Please design the plate that closes the battery opening in a tracked robot's belly and carries the battery out with it. Forty a year.

Datum is the middle of the opening, which is 167 mm along the robot and 316 across. Six M5 threads wait in the hull at ±93 along and −150, 0 and 150 across. Other M4 button heads, 7.6 mm wide and 2.2 high, stand on the belly at (±93, ±75), (−47, ±168) and (48, ±168), and must stay in place when the hatch comes off. A seal fills a 0.8 mm joint.

The 9.8 kg pack, 166 × 176 mm, stands on the plate. Its strap has M4 holes at (±20, ±102).

Neighbouring covers begin 103 mm behind the datum and 109 in front; running gear begins 176 mm to each side. Nothing may hang more than 8 mm below the belly. The 120 kg robot may ground on this plate across a kerb, in mud and water.

Grounding is the hard case. A kerb across the middle puts 1,177 N on a 186 mm span between screw rows. The moment is 1,177 × 186 / 4 = 54,700 N mm. On 350 mm of width, 3 mm sheet has a section modulus of 525 mm³, so the stress is 104 MPa. 5052-H32 bears that, and it stands up to wet and mud once painted.

The plate is flat, 202 × 350 mm, and cut by laser in one go. Its margin round the opening is about 17 mm, enough for the seal and the screws. With the joint it reaches 3.8 mm below the belly, and an M5 button head adds 2.75.

Six 5.5 mm holes take the hatch screws and four 4.5 mm holes the strap. Eight 9 mm holes pass over the hull's own screw heads, which then sit inside the plate's thickness, safe from scraping.

The part in build123d (millimetres):

```python
"""Battery hatch.

x is forward, y to the left and z up from the ground. The brief's datum, the middle of the opening, lies at x = 47, y = 0;
the belly is at z = 74.
"""

import math
from build123d import *

def grid(us, vs, at=(0, 0)):
    return [(at[0] + u, at[1] + v) for u in us for v in vs]


CLEAR = {3: 3.4, 4: 4.5, 5: 5.5, 6: 6.6, 8: 9, 10: 11, 16: 16.5, 20: 20.5}
GASKET_GAP = 0.8
ORIGIN = [(0, 0)]
HULL_SIDE = 172
HULL_INSIDE = 164
DECK_EDGE = 175
BELLY = 74
SIDE_MIDDLE = (HULL_SIDE + HULL_INSIDE) / 2
PAN_SCREW_X = (-295, -195, -95, 0, 95, 195, 295)
BULKHEAD_X = (-46, 140)
BULKHEAD_FOOT_Y = (-75, 75)
HATCH_X, HATCH_TOP, HATCH_T, HATCH_SCREW_Y = (BULKHEAD_X[0] - 8, BULKHEAD_X[1] + 8), BELLY - GASKET_GAP, 3, (-150, 0, 150)
SIDE_SCREWS = grid(PAN_SCREW_X, (-SIDE_MIDDLE, SIDE_MIDDLE))
HATCH_SCREWS = grid(BULKHEAD_X, HATCH_SCREW_Y)  # captive
DRIVE_X, NOSE_COVER_X = -145, 245  # the middles of the neighbouring covers, behind the hatch and in front
BELLY_COVERS = [Pos(DRIVE_X, 0) * Rot(0, 0, 180), Pos(DRIVE_X, 0), Pos(NOSE_COVER_X, 0)]  # one at each side behind the hatch, and one in front
COVER_SIDE_SCREWS = grid((-50, 50), (SIDE_MIDDLE,))
PAN_SCREWS = [p for p in SIDE_SCREWS if all(math.dist(p, tuple((place * Pos(*q)).position)[:2]) > 1 for place in BELLY_COVERS for q in COVER_SIDE_SCREWS)]
HATCH_RELIEFS = [(x, y) for x, y in PAN_SCREWS if HATCH_X[0] < x < HATCH_X[1]] + grid(BULKHEAD_X, BULKHEAD_FOOT_Y)  # these screws stay when the hatch comes off
STRAP_SCREWS = grid((27, 67), (-102, 102))


def outline(points):
    """A face through corners (u, v) or (u, v, radius)."""
    corners = []
    for before, here, after in zip([points[-1], *points], points, [*points[1:], points[0]]):
        p = Vector(*here[:2])
        a, b = (Vector(*before[:2]) - p).normalized(), (Vector(*after[:2]) - p).normalized()
        radius, half = here[2] if len(here) > 2 else 0, math.radians(a.get_angle(b)) / 2
        reach = radius / math.tan(half)
        corners.append((p + a * reach, p + (a + b).normalized() * (radius / math.sin(half) - radius), p + b * reach) if radius else (p,))
    return closed(corners)


def closed(arcs):
    """A face, looking up, bounded by three-point arcs or plain corners and the lines between them."""
    edges = []
    for here, after in zip(arcs, [*arcs[1:], arcs[0]]):
        if len(here) == 3:
            edges.append(Edge.make_three_point_arc(*here))
        if (Vector(here[-1]) - Vector(after[0])).length > 1e-6:
            edges.append(Edge.make_line(here[-1], after[0]))
    face = Face(Wire(edges))
    return face if face.normal_at().Z > 0 else -face


def rect(u0, u1, v0, v1, radius=0):
    return outline([(u0, v0, radius), (u1, v0, radius), (u1, v1, radius), (u0, v1, radius)])


def across(axis, height):
    """The sketch plane square to an axis; its (u, v) are (y, z), (x, z) or (x, y)."""
    return {"X": Plane.YZ.offset(height), "Y": Plane.XZ.offset(-height), "Z": Plane.XY.offset(height)}[axis]


def way(axis, sign=1):
    return Vector(*(math.copysign(axis == a, sign) for a in "XYZ"))


def pad(faces, start, end, axis="Z", mode=Mode.ADD):
    faces = faces if isinstance(faces, list) else [faces]
    extrude([across(axis, start) * face for face in faces], amount=abs(end - start), dir=way(axis, end - start), mode=mode)


def boss(diameter, start, end, at=ORIGIN, axis="Z", mode=Mode.ADD):
    pad([Pos(*p) * Face(Wire.make_circle(diameter / 2)) for p in at], start, end, axis, mode)


def hole(diameter, start, end, at=ORIGIN, axis="Z"):
    boss(diameter, start, end, at, axis, Mode.SUBTRACT)


def hatch_outline():
    return rect(*HATCH_X, -DECK_EDGE, DECK_EDGE, 6)


with BuildPart() as piece:
    pad(hatch_outline(), HATCH_TOP - HATCH_T, HATCH_TOP)
    hole(CLEAR[4], HATCH_TOP - HATCH_T, HATCH_TOP, STRAP_SCREWS)
    hole(CLEAR[5], HATCH_TOP - HATCH_T, HATCH_TOP, HATCH_SCREWS)
    hole(9, HATCH_TOP - HATCH_T, HATCH_TOP, HATCH_RELIEFS)

result = piece.part
```
